- Carries a front castor ahead of the frame of a ride-on mobility robot.
- Datum: centre of the front face of the frame's cross member, a 38.1 mm square steel tube. The arm joins this face and points forward.
- A steel foot plate lies on top, level with the top of that tube.
- The castor's threaded boss has a 20 mm spigot, 38 mm long, its top edge bevelled 1.5 mm for a weld. It stands upright 82 mm ahead of the datum. The castor's wheel trails 35 mm from the boss centre and swings all round. All neighbours are weldable steel.
- Room ahead of the boss centre: 30 mm.
- Loads: 650 N upward at the castor; at a door sill, up to 530 N rearward, 116 mm below the arm's centre line.
- Indoor use. 300 a year.

The arm is a short cantilever with a boss through it, and its top must lie level with a 38.1 mm tube. I use the same size of S235 square tube, with a 1.6 mm wall, so the plate lies flat across both and no packing is needed.

The upward load bends the root most, when the wheel has swung ahead in reversing: 650 × (82 + 35) = 76 N m. The sill push gives 530 × 116 = 61 N m. The section modulus is about 2,610 mm³ with the rounded corners, so the stress is about 29 MPa at the root. The wall is ample there; the local load at the boss matters more. A 20.5 mm hole therefore goes through both walls, so that the spigot can be welded to each and its tilting load becomes a pair of forces 38 mm apart. The upper weld fills the spigot's bevel and is ground flush before the foot plate goes on.

The tube is sawn square to 102 mm, which leaves 20 mm beyond the boss centre and about 10 mm of wall ahead of the hole. One saw cut and one drilling make the piece, and it fits either side.

CAD program (build123d, mm):

```python
"""Castor arm. The origin is the centre of its free front end; x runs rearward to the datum on the cross member, at x = 102."""

from build123d import *

TUBE, TUBE_WALL, TUBE_R = 38.1, 1.6, 3.2
OUTRIGGER_Y = 45
OUTRIGGER_FRONT = OUTRIGGER_Y + TUBE / 2
TOE_CASTOR, CASTOR_SET = (150, 146), 20  # and how far a tube runs on past its castor
BOSS_PILOT = 20
BOSS_SEAT = BOSS_PILOT + 0.5
UNDER = (Align.CENTER, Align.CENTER, Align.MAX)


def square_tube(length, port=None):
    with BuildPart() as p:
        with BuildSketch(Plane.YZ):
            RectangleRounded(TUBE, TUBE, TUBE_R)
            RectangleRounded(TUBE - 2 * TUBE_WALL, TUBE - 2 * TUBE_WALL, TUBE_R - TUBE_WALL, mode=Mode.SUBTRACT)
        extrude(amount=length)
        if port:
            with Locations((port[0], 0, 0)):
                Cylinder(port[1] / 2, TUBE, align=UNDER, mode=Mode.SUBTRACT)
    return p.part


CASTOR_ARM_L = TOE_CASTOR[1] + CASTOR_SET - OUTRIGGER_FRONT
length = CASTOR_ARM_L

tube = square_tube(length)
with BuildPart() as p:
    add(tube)
    with Locations((CASTOR_SET, 0, 0)):
        Hole(BOSS_SEAT / 2)

result = p.part
```
